- An open tray on a hospital delivery robot, carrying 10 kg of meals and drinks. 3,000 a year.
- Datum: the robot's turning axis; x across, y back.
- Rests on a flat steel bracket, 160 mm wide as far back as y −20, narrowing to 104 at y 160. M4 screws come up through it at (±60, −40) and (±30, 120).
- Fits round the back of a column: rear face at y −73, 240 mm wide at y −100 and 230 at the rear, corners of radius 12.
- Must take a 180 mm plate and a loose mat 2 mm thick, and keep in 150 ml of spilt drink, also on the column's side.
- A hand may lean on the edge with 150 N.
- Nothing may reach behind y 250.
- Wiped with disinfectant several times a day.

A dish with a closed rim, ribs and screw bosses, 3,000 times a year, is an injection moulding. ABS is tough and smooth to wipe; its resistance to the disinfectant needs a test.

The tray is 360 mm round, centred at y 26, so it ends at y 206. The 3 mm floor lies 7 below the rim, which leaves 5 above the mat. The rim goes on as a low wall along the column, about 1.5 mm from it, so a spill has no way out. The floor's edge under this wall has 1.1 mm of play.

The sides overhang the bracket by about 100 mm. Cross ribs every 16 mm, 8 deep under the floor, carry them, and five ribs run the other way. I estimate 38 MPa and 11 mm of dip under the leaning hand. That is close to what ABS bears, so it must be tested.

The bosses take M4 heat-set inserts from below in blind holes, which keeps the floor unbroken.

The model, in CadQuery:

```python
"""Tray. The top of the rim is z = 0; the origin is the tray's middle, 26 behind the robot's turning axis."""

import math
import cadquery as cq

WALL = 3  # thickness of the floor
BUMPER_R = 250
TRAY_R = 180
TRAY_Y = 26
TRAY_RIM = 9
TRAY_EDGE = 14
RECESS, TRAY_DEPTH = 7, 18  # from the rim down to the floor under the mat, and to the foot of the ribs
TRAY_SCREWS = [(-60, -40), (60, -40), (-30, 120), (30, 120)]
TRAY_RIB_SPAN, TRAY_RIB_PITCH = (-82, 126), 16  # cross ribs carry the tray's sides beyond its bracket
COLUMN_HALF = 120
SPLIT_Y = -100
REAR_SECTION = dict(corner=(12, 12), shoulder=(15, 20), crown=(27, 32))
BACK_Y = SPLIT_Y + REAR_SECTION["crown"][0]
INSERT_HOLE = 5


def sin(degrees):
    return math.sin(math.radians(degrees))


def cos(degrees):
    return math.cos(math.radians(degrees))


def tan(degrees):
    return math.tan(math.radians(degrees))


def radial(angle):
    """The upright plane through the z axis, at an angle from the front."""
    return cq.Plane((0, 0, 0), (sin(angle), -cos(angle), 0), (-cos(angle), -sin(angle), 0))


def outline(points):
    """A sketch through (x, y) or (x, y, corner radius)."""
    sketch = cq.Sketch().polygon([p[:2] for p in (*points, points[0])])
    for p in points:
        if len(p) > 2:
            corner = cq.selectors.NearestToPointSelector((*p[:2], 0))
            sketch = sketch.reset().vertices(corner).fillet(p[2])
    return sketch.reset()


def turned(points, middle=0):
    """A profile revolved all round z; its seam lies opposite the middle, an angle from the front."""
    return cq.Workplane(radial(middle - 180)).placeSketch(outline(points)).revolve(360, (0, 0, 0), (0, 1, 0))


def cone(point, way, root, length, draft=1.0):
    """A boss or core pin of radius root that stands on a point and narrows by its draft."""
    return cq.Solid.makeCone(root, root - length * tan(draft), length, cq.Vector(*point), cq.Vector(*way))


def drafted(*levels):
    """A ruled solid through (height, sketch)."""
    sections = [sketch.moved(cq.Location((0, 0, z))) for z, sketch in levels]
    return cq.Workplane("XY").placeSketch(*sections).loft(ruled=True)


def dam(middle, radius):
    """The rim of a load surface goes on along the column, so that spills stay in the dish; its top is near z = 0."""
    return (
        drafted((-RECESS - 1, column_notch(middle, 4.1, 3)), (-0.3, column_notch(middle, 3.8, 3)))
        .cut(drafted((-RECESS - 2, column_notch(middle, 1.4)), (0, column_notch(middle, 1.7))))
        .intersect(cq.Workplane("XY").cylinder(4 * RECESS, radius - TRAY_RIM + 2))
    )


def rib(plane, start, length, deep):
    """A drafted rib that hangs under a face at the height of its start, and runs along the plane's normal."""
    section = [(-0.9, 0.5), (-0.7, -deep), (0.7, -deep), (0.9, 0.5)]
    return cq.Workplane(plane, origin=start).polyline(section).close().extrude(length)


def column_notch(middle, play, wall=0.0):
    """What a tray or mat, whose middle lies so far behind the turning axis, leaves free for the column."""
    x = COLUMN_HALF + play
    return outline([
        (-x, SPLIT_Y), (-x, -BUMPER_R), (x, -BUMPER_R), (x, SPLIT_Y),
        (x - 5, BACK_Y + play, 12 + wall), (-x + 5, BACK_Y + play, 12 + wall),
    ]).moved(cq.Location((0, -middle, 0)))


r, floor = TRAY_R, TRAY_R - TRAY_RIM

tray = cq.Workplane("XY")
for x in (-100, -48, 0, 48, 100):  # ribs
    reach = math.sqrt((r - 2.2) ** 2 - x ** 2)
    tray = tray.union(rib("XZ", (x, reach, -WALL), 2 * reach, TRAY_DEPTH - WALL))
for y in (-91, *range(TRAY_RIB_SPAN[0], TRAY_RIB_SPAN[1] + 1, TRAY_RIB_PITCH)):
    reach = math.sqrt((r - 2.2) ** 2 - y ** 2)
    tray = tray.union(rib("YZ", (-reach, y, -WALL), 2 * reach, TRAY_DEPTH - WALL))
tray = tray.cut(cq.Workplane("XY").cylinder(2 * RECESS + 2, floor + 1.5))
tray = tray.cut(turned([(r - 30, -TRAY_DEPTH - 1), (r + 1, -TRAY_DEPTH - 1), (r + 1, 2 - TRAY_EDGE)], middle=170))  # they run out inside the rim

tray = tray.union(turned([
    (0, -RECESS), (floor, -RECESS), (floor + 1, 0, 1), (r - 0.2, 0, 4), (r, -TRAY_EDGE), (r - 2.9, -TRAY_EDGE), (r - 3.2, -2.8),
    (floor + 3.2, -2.8), (floor + 2.2, -RECESS - WALL), (0, -RECESS - WALL),
], middle=180))
tray = tray.union(dam(TRAY_Y, r))

for x, y in TRAY_SCREWS:
    tray = tray.union(cq.Workplane(obj=cone((x, y - TRAY_Y, -RECESS - 1), (0, 0, -1), 5.2, TRAY_DEPTH - RECESS - 1)))
tray = tray.cut(
    cq.Workplane("XY", origin=(0, -TRAY_Y, -TRAY_DEPTH))
    .pushPoints(TRAY_SCREWS)
    .circle(INSERT_HOLE / 2)
    .extrude(8.5)
)
tray = tray.cut(drafted((-TRAY_DEPTH - 1, column_notch(TRAY_Y, 1.25)), (1, column_notch(TRAY_Y, 1))))

result = tray
```
